- Window for a position light under each rotor of a camera drone. It spreads the light of two white LEDs, and should look dark when they are off.
- It sits in a round hole of 11.7 mm in a cap whose floor is 1.4 mm thick. Datum: the outer face of that floor, z = 0, on the hole's axis, with z pointing into the cap.
- The LED board lies across the cap at z 6.0, LEDs toward the window.
- Two screw posts for the board stand 8.6 mm either side of the axis, each 3.6 mm across.
- It goes in from inside before the board does, and must not fall out.
- No load but wind, vibration and a fingertip. Outdoors.
- Four per aircraft, so 160,000 a year.

Smoked, diffusing polycarbonate hides the board when the light is off and blurs the two LEDs into one spot. The lens is a moulded cup. Its 11.5 mm button passes the hole and stands 1.5 mm proud, with a 0.6 mm round on the edge, so light also leaves sideways. The face is 1.3 mm thick.

Inside the cap the cup steps out to 13.1 mm. This 0.8 mm ledge rests on the floor, so the lens can't fall outward, and a bond holds it. The wall carries on up to 0.3 mm below the board. Being of the same smoked plastic as the face, it dims the light that strays into the cap but doesn't stop it. The board would hold the lens in if the bond let go. The step still clears the screw posts by about 0.25 mm. The gate is on the flange, where its scar stays hidden.

The part in FreeCAD (millimetres):

```python
"""Pod lens. The outer face of the cap's floor, z = 0 in the brief, lies at z = 96.5 (CAP_Z) here; z points into the cap in both."""

import FreeCAD as App
import Part
from FreeCAD import Vector

CAP_Z = 96.5
BUTTON_D = 11.5
POD_BOARD_Z = 102.5


def turned(outline):
    """The solid of an outline (radius, z) about z."""
    points = [Vector(r, 0, z) for r, z in outline]
    face = Part.Face(Part.makePolygon(points + points[:1]))
    return face.revolve(Vector(0, 0, 0), Vector(0, 0, 1), 360)


r, low, flange = BUTTON_D / 2, CAP_Z - 1.5, CAP_Z + 1.4
lens = turned([(0, low), (r - 0.06, low), (r, flange), (r + 0.8, flange), (r + 0.7, POD_BOARD_Z - 0.3), (r - 0.8, POD_BOARD_Z - 0.3), (r - 1.2, low + 1.3), (0, low + 1.3)])
lens = lens.makeFillet(0.6, [e for e in lens.Edges if abs(e.CenterOfMass.z - low) < 0.01])

result = lens
Part.show(result)
```
